Under the tail of a small flapping bird hangs a fixed fin, which steadies it and carries the rudder behind. Distances are aft of and below the tail's pivot, square to the tail.

- Keel tube above: underside 0.5 down.
- Front grip: a slot 1.55 mm wide that ends 14 aft, roof 1.2 down, 2.5 deep.
- Rudder's post: front face 57.4 aft. Its sleeve on the keel starts 55.1 aft, underside 1.2 down. Two tabs are glued to the fin's left face, 3.75 and 12.45 down, reaching forward to 53.4 aft.
- A film strip, 13 x 2.4 mm, centred 60 aft and 17.7 down, joins fin and rudder. The post ends above it.
- Floor at the middle trim setting: 15.6 down at the pivot, 25.9 down at 58.5 aft.
- Very light; gives way when knocked.
- 50,000 a year.

A flat, light piece that may bend when knocked is best cut from foam sheet. At 1.5 mm it slides into the front slot with room for glue, and a steel-rule die cuts the whole outline in one stroke.

The top edge follows what is above it. It touches the keel at 0.5 mm down for most of its length, and steps down to 1.2 mm under the front grip and under the post's sleeve. The first 5 mm sit in the slot.

The rear edge stands against the post at 57.4 mm. Below 16 mm it steps back to 58.5 mm as a small heel, which gives the film strip 5 mm of foam to stick to.

The lower edge slopes from the front grip to a depth of 20.5 mm at the heel. That puts the area far aft, where it steadies most, and at the middle setting leaves about 5 mm to the floor at the heel, and 3.5 mm at the bend of the edge, 31 mm aft. At the lowest trim it will touch.

The part in CadQuery (millimetres):

```python
"""Fin, lying on its right face: x runs aft from the tail's pivot and y up, so depths are negative."""

import cadquery as cq

TAIL_FRONT = 4
SKIN_Z = 1.6
TAIL_ROD_D = 0.7
KEEL = 1.4
KEEL_SOCKET = 10
SHEET = 1.5
JAWS_LENGTH = 5
FIN_DEPTH, RUDDER_Y, HINGE_GAP = 20.5, 60, 3
HINGE_FILM, FILM_Z = (13, 2.4), -17.7  # the strip centres the rudder; it takes 0.015 mN m at full throw, and the air 0.025
POST_BACK = 2.6
POST_T = 1.2
HOLDER_SLEEVE = 3.5
KEEL_Z = SKIN_Z - TAIL_ROD_D - KEEL / 2
KEEL_SLEEVE = 2 * (SKIN_Z - KEEL_Z)
JAWS_END = TAIL_FRONT + KEEL_SOCKET
FIN_FRONT = JAWS_END - JAWS_LENGTH
FIN_TOP, FIN_SHOULDER, FIN_REAR = KEEL_Z - KEEL / 2, SKIN_Z - KEEL_SLEEVE, RUDDER_Y - POST_BACK
HEEL_Z, HEEL_Y, SLEEVE_Y = FILM_Z + HINGE_FILM[1] / 2 + 0.5, RUDDER_Y - HINGE_GAP / 2, RUDDER_Y - POST_BACK + POST_T - HOLDER_SLEEVE
FIN = [(FIN_FRONT, FIN_SHOULDER, 0.5), (FIN_FRONT, -5, 2), (26, -17, 25), (HEEL_Y, -FIN_DEPTH, 1.5), (HEEL_Y, HEEL_Z, 0.5), (FIN_REAR, HEEL_Z, 0.5), (FIN_REAR, FIN_SHOULDER, 0.5),
       (SLEEVE_Y - 0.5, FIN_SHOULDER, 0.5), (SLEEVE_Y - 2, FIN_TOP, 0.5), (JAWS_END + 2, FIN_TOP, 0.5), (JAWS_END + 0.5, FIN_SHOULDER, 0.5)]
outline = FIN
thickness = SHEET

piece = cq.Workplane("XY").polyline([corner[:2] for corner in outline]).close().extrude(thickness)
for x, y, radius in outline:
    piece = piece.edges("|Z").edges(cq.selectors.NearestToPointSelector((x, y, thickness / 2))).fillet(radius)

result = piece
```
